This piece locks a plug-in module in its bay and lets a thumb free it; 20,000 a year. Datum: middle of the module's front; x thickness, y rearward, z width, in mm.

It works under the shell wall, z 41.2 to 42. The wall has slots 2.4 wide at x ±9.3, y 0 to 10.9, and takes M3 countersunk screws from outside at x ±5, y 39.5. The bay's wall is at z 42.6, with windows at x ±9.5 whose front edges are at y 2. Engage by 1.5 or more, click in unaided, and sink below z 42 on release.

A contact spring's hooks lie under the wall, 9 wide, at y 9–10.7 and 14.3–16; the rear one must slide. The thumb button is centred at y −10.75, z 35.6, and moves toward −z. The inlet below reaches y −3.4 and z 33.8. The front plate, y 0 to 0.8, lets the piece through a notch 15 wide, whose floor stops the stroke 3.5 down.

Thumb force: 20 N to release, 50 N abuse. Module pull: 80 N.

A single strip can be both latch and spring, which saves a pivot. I use 420 stainless, 0.7 thick, stamped and tapped soft, then hardened to 45 HRC. Bends have a 1.1 inner radius.

Two barbs fold up from the strip's sides and stand 2.5 above the shell, so they enter the bay by 1.9. Their front faces are square to hold; 30° ramps behind let the bay's edge push them in.

The strip is 21 wide at its root. An estimated 15 N moves the button 5.3 and sinks the barbs 0.3 below the wall's face. A slot for the sliding spring hook leaves 11 of width; the stress there is 15 × 27.95 / 0.90 = 470 MPa. A 50 N push bends the 14 wide nose at the stop: 50 × 10.75 / 1.14 = 470 MPa. Both are well under the hardened strip's strength.

The crank down to the button stands at y −5.6, 1.5 ahead of the inlet at rest. At full stroke the nose tilts by (5.3 − 3.5) / 10.75 = 0.17, or 9.5°. That swings the crank's lower bend, 3.8 under the strip, back by 0.6, and the strip's bow adds about 0.3, so it passes some 0.6 ahead of the inlet. Two holes in the tip key the button.

The model, in OpenSCAD:

```openscad
// Latch blade.

$fn = 96;
eps = 0.01;

T = 0.8; // sheet
HX = 20;
HZ = 42;
IZ = HZ - T;
M3 = 3;
THREAD_COLLAR = 0.9;
SPRING_Y = 12.5;
BRIDGE = 7;
SLOT_L = 10;
SPRING_HOOK = 1.7;
BLADE_T = 0.7; // strip
BLADE_BEND = 1.1; // inner bend radius
BLADE_END = 44;
BLADE_W = 21;
BLADE_NECK = 15.8;
BLADE_NOSE = 14;
BLADE_SCREW_X = 5; // into tapped collars of the blade
BLADE_SCREW_Y = 39.5;
CRANK_Y = -5.6;
BLADE_TIP = -13.4;
BARB_X = 9.5;
BARB_H = 2.5;
BARB_YS = [2.3, 4.5, 9.3]; // catch face, start and foot of the ramp
TAB_Z = 35.6;
TAB_YS = [-15, -6.5];
TAB_Y = (TAB_YS[0] + TAB_YS[1]) / 2;

BLADE_SCREWS = [for (s = [-1, 1]) [s * BLADE_SCREW_X, BLADE_SCREW_Y]];

t = BLADE_T;
catch = BARB_YS[0];
ramp = BARB_YS[1];
foot = BARB_YS[2];

// The section of a strip that is bent at right angles, from the corners of its outer skin.
module folded(start, corner, end, t, bend) {
    way_in = (corner - start) / norm(corner - start);
    way_out = (end - corner) / norm(end - corner);
    centre = corner + (way_out - way_in) * (bend + t);
    step = 360 / $fn;
    polygon([
        start,
        for (a = [0 : step : 90])
            centre + (bend + t) * (way_in * sin(a) - way_out * cos(a)),
        end,
        end - way_in * t,
        for (a = [90 : -step : 0])
            centre + bend * (way_in * sin(a) - way_out * cos(a)),
        start + way_out * t
    ]);
}

// extrudes a section in y and z to both sides of x = 0
module across(width) {
    rotate([90, 0, 90])
        linear_extrude(width, center = true)
            children();
}

module crank_and_tab() {
    across(BLADE_NOSE) {
        folded([catch, IZ], [CRANK_Y, IZ], [CRANK_Y, TAB_Z + 2], t, BLADE_BEND);
        folded(
            [CRANK_Y + t, TAB_Z + 2 + eps],
            [CRANK_Y + t, TAB_Z - t / 2],
            [BLADE_TIP, TAB_Z - t / 2],
            t, BLADE_BEND
        );
    }
}

module plan() {
    r = 2;
    half = [
        [BLADE_NOSE / 2, catch - 1.3],
        [BLADE_NECK / 2, catch],
        [BLADE_NECK / 2, foot + 0.6],
        [BLADE_W / 2, foot + 2.4],
        for (a = [0 : 360 / $fn : 90])
            [BLADE_W / 2 - r + r * cos(a), BLADE_END - r + r * sin(a)]
    ];
    polygon(concat(
        half,
        [for (i = [len(half) - 1 : -1 : 0]) [-half[i][0], half[i][1]]]
    ));
}

// the EMI spring's rear hook slips here; the blade bears on its front hook
module slot() {
    r = 1;
    translate([0, SPRING_Y + BRIDGE / 2])
        offset(r = r)
            square([SLOT_L - 2 * r, 2 * SPRING_HOOK + 1 - 2 * r], center = true);
}

// tapped collars, extruded inward from the sheet
module collars() {
    for (p = BLADE_SCREWS)
        translate([p[0], p[1], IZ - t - THREAD_COLLAR])
            cylinder(d = M3 + t, h = THREAD_COLLAR + eps);
}

module threads() {
    for (p = BLADE_SCREWS)
        translate([p[0], p[1], IZ - t - THREAD_COLLAR - eps])
            cylinder(d = M3, h = THREAD_COLLAR + t + 2 * eps);
}

module barb() {
    translate([0, foot, 0])
        rotate([90, 0, 0])
            linear_extrude(foot - catch)
                folded(
                    [BLADE_NECK / 2 - eps, IZ - t],
                    [BARB_X + t / 2, IZ - t],
                    [BARB_X + t / 2, HZ + BARB_H],
                    t, BLADE_BEND
                );
}

// the ramps start under the wall's face
module ramps() {
    across(2 * HX)
        polygon([
            [ramp, HZ + BARB_H],
            [foot, HZ - 0.3],
            [foot + eps, HZ - 0.3],
            [foot + eps, HZ + BARB_H + eps],
            [ramp, HZ + BARB_H + eps]
        ]);
}

// the tab's plastic keys through these
module keys() {
    for (x = [-4, 4])
        translate([x, TAB_Y, TAB_Z])
            cylinder(r = 1.25, h = 2 * t, center = true);
}

difference() {
    union() {
        crank_and_tab();
        translate([0, 0, IZ - t])
            linear_extrude(t)
                difference() {
                    plan();
                    slot();
                }
        collars();
        barb();
        mirror([1, 0, 0]) barb();
    }
    threads();
    ramps();
    keys();
}
```
